- Takes the drive from a servo motor to a gear wheel deep inside a robot's elbow.
- Datum z = 0: the shoulder of the motor shaft. The shaft is Ø22, ends at z = 28, and has a 6 mm key and an M6 thread in its end.
- Wheel: module 2, 76 teeth, 20° pressure angle, from z = 70 to 88, on an axis 100 mm away. Wanted ratio 3.17.
- On that same axis another wheel, Ø146, turns between z = 46 and 64.
- 12 N m steady, 26 N m peak, up to 3,100 rpm, both ways, in grease.
- It must leave with the motor through a hole that is Ø104 at the motor and narrows to Ø56 from z = 10 on.
- 1,000 needed each year.

A ratio of 3.17 to 76 teeth gives 24, and with module 2 the centre distance comes to 100. The teeth start 41 mm beyond the end of the motor shaft, so the pinion is a long sleeve of 89 mm with teeth only on its last 20. They overlap the wheel by 1 mm at each end.

The hub behind them is Ø40. It passes the other wheel with 100 − 73 − 20 = 7 mm; teeth along the whole length would leave 1 mm. On the way out the teeth, Ø52 over their tips, pass the Ø56 hole with 2 mm a side.

At the peak the tooth force is 26 / 0.024 = 1,080 N, about 90 MPa at the root, which is easy for case-hardened 16MnCr5. The blank is turned, the keyway broached and the teeth hobbed.

A recess in the front end, 30 wide and 9 deep, takes a washer. A long M6 through the bore draws the sleeve against the shaft's shoulder.

The model, in CadQuery:

```python
"""J4 pinion."""

import math
import cadquery as cq

LEAD_IN = 0.5
KEY = {22: (6, 3.5, 2.8)}  # shaft: width, depth in the shaft, depth in the hub
GEARBOX_BACK = 180


class Gear:
    def __init__(self, module, teeth, wide, bore):
        self.module, self.teeth, self.wide, self.bore = module, teeth, wide, bore


PINIONS = {"J4": Gear(2, 24, 20, 22)}
WHEELS = {"J4": Gear(2, 76, 18, 44)}
WHEEL_X = {"J4": 256}
BACKLASH = 0.1


def spaced(count, first=0):
    return tuple(first + k * 360 / count for k in range(count))


MOTOR_SHOULDER = 6


def polar(r, angle, centre=(0, 0)):
    return centre[0] + r * math.cos(math.radians(angle)), centre[1] + r * math.sin(math.radians(angle))


def turned(profile):
    """Revolves a profile of (radius, place along the axis) about z, from the -x side."""
    return cq.Workplane("XZ").polyline([(-r, z) for r, z in profile]).close().revolve(360, (0, 0, 0), (0, 1, 0))


def involute(pitch_r, half_thick, r):
    """Half the angle that a 20 degree tooth spans at radius r."""
    base = pitch_r * math.cos(math.radians(20))
    roll = [math.tan(a) - a for a in (math.acos(base / pitch_r), math.acos(min(base / r, 1)))]
    return half_thick / pitch_r + roll[0] - roll[1]


def tip_d(gear):
    return gear.module * (gear.teeth + 2)


def root_r(gear):
    return gear.module * gear.teeth / 2 - 1.25 * gear.module


def spur_tooth(gear, start, backlash=BACKLASH):
    """One tooth of a spur gear, on +x, with its tip chamfered at both ends."""
    pitch_r = gear.module * gear.teeth / 2
    root, over = root_r(gear), pitch_r + 1.2 * gear.module
    radii = [root + (over - root) * k / 6 for k in range(7)]
    angles = [math.degrees(involute(pitch_r, math.pi * gear.module / 4 - backlash / 2, r)) for r in radii]
    flank = [cq.Vector(*polar(r, -angle), start - 1) for r, angle in zip(radii, angles)]
    other = [cq.Vector(*polar(r, angle), start - 1) for r, angle in zip(radii, angles)]
    section = cq.Wire.assembleEdges(
        [
            cq.Edge.makeSplineApprox(flank, tol=0.01),
            cq.Edge.makeLine(flank[-1], other[-1]),
            cq.Edge.makeSplineApprox(other, tol=0.01),
            cq.Edge.makeThreePointArc(other[0], cq.Vector(root, 0, start - 1), flank[0]),
        ]
    )
    rim = turned([(0, start), *toothed_rim(gear, start), (0, start + gear.wide)])
    return cq.Workplane("XY").add(section).toPending().extrude(gear.wide + 2).intersect(rim)


def keyway_reach(bore):
    return bore / 2 + KEY[bore][2]


PINION_LONG = {name: x + WHEELS[name].wide + 1 - GEARBOX_BACK - MOTOR_SHOULDER for name, x in WHEEL_X.items()}
PINION_HUB = {22: (40, 30, 9)}  # bore: hub, recess for the end washer, its depth


def toothed_rim(gear, start):
    r, end = tip_d(gear) / 2, start + gear.wide
    return [(r - LEAD_IN, start), (r, start + LEAD_IN), (r, end - LEAD_IN), (r - LEAD_IN, end)]


def mouth(d, z, way, edge=LEAD_IN):
    """The chamfered mouth of a bore at z, from the face inward; way is +1 if the bore runs toward +z."""
    return [(d / 2 + edge, z), (d / 2, z + way * edge)]


def nose(d, z, way, edge=LEAD_IN):
    """The chamfered end of a seat at z, from the face onward."""
    return [(d / 2 - edge, z), (d / 2, z + way * edge)]


def pinion_profile(gear, long):
    """The pinion without its teeth."""
    hub, recess, deep = PINION_HUB[gear.bore]
    root = root_r(gear)
    outside = [*nose(hub, 0, 1), (hub / 2, long - gear.wide), (root, long - gear.wide), (root, long)]
    return [*outside, (recess / 2, long), (recess / 2, long - deep), (gear.bore / 2, long - deep), *mouth(gear.bore, 0, 1)[::-1]]


axis_name = "J4"
gear = PINIONS[axis_name]
long = PINION_LONG[axis_name]
start = long - gear.wide

keyway = cq.Workplane("XY").box(keyway_reach(gear.bore), KEY[gear.bore][0], long, centered=(False, True, False))
body = turned(pinion_profile(gear, long)).cut(keyway)

tooth = spur_tooth(gear, start).solids().val()
teeth = [tooth.rotate(cq.Vector(0, 0, 0), cq.Vector(0, 0, 1), angle) for angle in spaced(gear.teeth)]

result = cq.Workplane(obj=body.solids().val().fuse(*teeth).clean())
```
